Please design the upright that carries a hand-guided lifting arm. It stands on a base plate, whose top is our datum, and ends under a bearing flange at 1,239 mm. Both are welded to it. The flange is 250 mm across, with eight M16 bolts on a 205 mm circle; their heads and a spanner must pass outside the upright. The flange's spigot will be turned to suit yours.

The arm bends the upright with 5 kN m in any direction, twists it with 3.7 kN m when it hits its swing stop, and weighs 3.5 kN with its load. The top may lean by no more than 5 mrad. A 12 mm air hose enters through a G1/2 fitting 480 mm above the datum and rises inside on the axis. Indoors, dry. We need 120 a year.

The load can come from any side and the hose needs a way up, so a round tube suits both. I take S355 tube, 152 mm in diameter with a 6 mm wall, sawn to 1,239 mm.

Lean settles the wall. With I = 7.35 × 10⁶ mm⁴, the top leans 5 × 10⁶ × 1,239 / (210,000 × 7.35 × 10⁶) = 4.0 mrad. A 4 mm wall would lean 5.8 mrad.

Stress is low: about 60 MPa in bending across the section that the inlet hole weakens, and 19 MPa in torsion.

The diameter leaves 26 mm from the tube's face to the centres of the flange bolts. The air inlet is tapped G1/2 straight into the wall. Six millimetres holds about three turns, enough for a fitting at 6 bar, and saves a welded boss.

The model, in build123d:

```python
"""Column tube."""

from build123d import *

T16 = 15.88
G12 = (20.96, 1.814)
BASE_T = T16
COLUMN_D, COLUMN_WALL, COLUMN_TOP, INLET_Z = 152, 6, 1255, 480  # wall and air inlet


def facing(point, way):
    """A place whose z axis points that way: a screw's head, a fitting's outlet."""
    way = Vector(way).normalized()
    across = Vector(1, 0, 0) if abs(way.X) < 0.9 else Vector(0, 1, 0)
    return Plane(origin=point, x_dir=across - way * across.dot(way), z_dir=way).location


Y = Vector(0, 1, 0)

with BuildPart() as tube:
    with BuildSketch():
        Circle(COLUMN_D / 2)
        Circle(COLUMN_D / 2 - COLUMN_WALL, mode=Mode.SUBTRACT)
    extrude(amount=COLUMN_TOP - BASE_T)
    with Locations(facing((0, COLUMN_D / 2, INLET_Z), Y)):
        Hole(G12[0] / 2, 2 * COLUMN_WALL)  # G1/2 air inlet

result = tube.part
```
